- A touch screen's sheet-steel case hangs from one pivot through its roof. This part keeps the case from yielding when someone presses the screen.
- Datum: the pivot's axis at the underside of the roof, which is 1.5 thick and 60 deep.
- Pivot: an M12 × 1 stud with a nut underneath, 18 across flats. Beside it, M4 screws at x ±16 come up from below into a block on the roof.
- Room inside the case: x −92.5 to 110.5. The roof is flat from y −20 to 27, then curves down. The screen's body begins 27 below.
- Load: a 50 N push at the screen's lower edge, 140 below the roof. It reaches the roof through the case's two sides.
- 120 a year.

A push of 50 N, 140 down, twists the roof with 7,000 N mm, half from each side. If the roof alone took it, 3,500 N mm over the 94 mm from an M4 screw to the far side would turn a 60 × 1.5 strip by 0.062 rad, and the screen's lower edge would give 9 mm. Twisting stiffness grows with the cube of thickness, so I add a flat bar 4 thick and 38 wide: by itself it turns 0.005 rad, or 0.7 mm at the edge, at 18 MPa.

It is 190 long, centred 9 off the pivot like the case, and ends 6.5 short of both sides, where the bare roof adds another 0.6 mm at the screen's edge. Its width stays 1 clear of the roof's front bend, so it lies flat for welding.

The bar is laser-cut from S235 plate and needs no bending. A 12.5 hole passes the pivot, whose nut then pulls on 4 mm of steel, and two 4.5 holes pass the M4 screws. It is painted with the case.

The model, in FreeCAD:

```python
"""Screen stiffener. Welded under the case's roof; it carries a push on the screen from the sides to the pivot."""

import FreeCAD as App
import Part
from FreeCAD import Vector


def grid(us, vs):
    return [(u, v) for u in us for v in vs]


def both(size, middle=0):
    return (middle - size, middle + size)


CLEAR = {3: 3.4, 4: 4.5, 5: 5.5, 6: 6.6, 8: 9, 10: 11, 12: 12.5}
CASE_X = 9
STIFFENER_L, STIFFENER_W, STIFFENER_T = 190, 38, 4
PAD_SCREWS = grid(both(16), [0])


def bore(shape, points, d, depth):
    """Cuts holes down from z = 0 at the points."""
    return shape.cut([Part.makeCylinder(d / 2, depth, Vector(x, y, -depth)) for x, y in points])


bar = Part.makeBox(STIFFENER_L, STIFFENER_W, STIFFENER_T,
                   Vector(CASE_X - STIFFENER_L / 2, -STIFFENER_W / 2, -STIFFENER_T))
corners = [e for e in bar.Edges if e.BoundBox.ZLength > STIFFENER_T / 2]
bar = bar.makeFillet(3, corners)
bar = bore(bar, [(0, 0)], CLEAR[12], STIFFENER_T)
bar = bore(bar, PAD_SCREWS, CLEAR[4], STIFFENER_T)

result = bar
Part.show(result)
```
